Screwed into the lower end of a coupler's plunger, this piece holds in the valve pin and gives it a seat against refrigerant at 34 bar. Taking the plunger's end as zero and measuring inward, the plunger offers a female M7x0.5 down to 7.3 with a 45 degree countersink, 8.0 mm at the mouth; the pin's 60 degree cone, 5.6 mm across, must rest with its wide edge at 6.5, its 4.1 mm guide lobes move between 1.3 and 4.3, and its 3.4 mm boss rises to 0.6 when open, with 7.1 mm² still free for gas. The pin stands 14 mm out of the plunger while the retainer is tightened to 0.6 N m, and 20,000 sets a year are assembled.

Seat and guide must be concentric, or the pin's cone lands on one side. Both are therefore cut in one pass: a 4.2 mm bore that guides the lobes with 0.1 mm of play, and a 60 degree seat that opens to 5.6 mm at the inner end. The piece is turned from C360 brass.

At the outlet the bore widens to 4.7 mm for 1.2 mm. Round the pin's 3.4 mm boss a 4.2 mm bore would leave only 4.8 mm²; this leaves 8.3 mm².

A countersunk head of 7.6 mm seats in the plunger's mouth, so it fixes the seat's height and ends flush with the plunger. The thread has a relief behind the head, and sealant closes it.

The pin is in the way of a screwdriver, so the head has a slot, 1.5 mm wide and 0.8 mm deep, for a forked tube that passes over it.

The part in CadQuery (millimetres):

```python
"""Seat retainer."""

from math import radians, tan
import cadquery as cq

RUN = 0.08
EDGE = 0.3
RELIEF_W = 1.3
DRILL_POINT = 118
BORE_D = 9
RETAINER_D = 7
RETAINER_ROOT = 6.3
RETAINER_L = 6.5
RETAINER_NOSE = 0.5
SUNK_D, SUNK_H, SLOT_W, SLOT_L, OUTLET_D, OUTLET_L = 7.6, 0.5, 1.5, 0.8, 4.7, 1.2
SUNK_RIM = SUNK_H - (SUNK_D - RETAINER_D) / 2
SEAT_D, SEAT_ANGLE = 4.2, 60
PLUNGER_D = BORE_D - RUN
HEAD_D = 5.6


def turned(*corners):
    """Revolves a closed outline of (diameter, z) corners about the axis."""
    outline = [(d / 2, z) for d, z in corners]
    return cq.Workplane("XZ").polyline(outline).close().revolve(360, (0, 0, 0), (0, 1, 0))


def point(d, angle=DRILL_POINT):
    """Length of a drill's point."""
    return d / 2 / tan(radians(angle / 2))


retainer = turned(
    (0, 0),
    (SUNK_D, 0),
    (SUNK_D, SUNK_RIM),
    (RETAINER_D, SUNK_H),
    (RETAINER_ROOT, SUNK_H),
    (RETAINER_ROOT, SUNK_H + RELIEF_W),
    (RETAINER_D, SUNK_H + RELIEF_W),
    (RETAINER_D, RETAINER_L - RETAINER_NOSE - EDGE),
    (RETAINER_D - 2 * EDGE, RETAINER_L - RETAINER_NOSE),
    (RETAINER_ROOT, RETAINER_L - RETAINER_NOSE),
    (RETAINER_ROOT, RETAINER_L),
    (0, RETAINER_L),
)
retainer = retainer.faces(">Z").workplane(origin=(0, 0, 0)).cskHole(SEAT_D, HEAD_D, SEAT_ANGLE)
outlet = turned((0, 0), (OUTLET_D, 0), (OUTLET_D, OUTLET_L), (0, OUTLET_L + point(OUTLET_D)))
# for a forked tube that passes over the pin
slot = cq.Workplane("XY").box(SLOT_W, PLUNGER_D, SLOT_L, centered=(True, True, False))

result = retainer.cut(outlet).cut(slot)
```
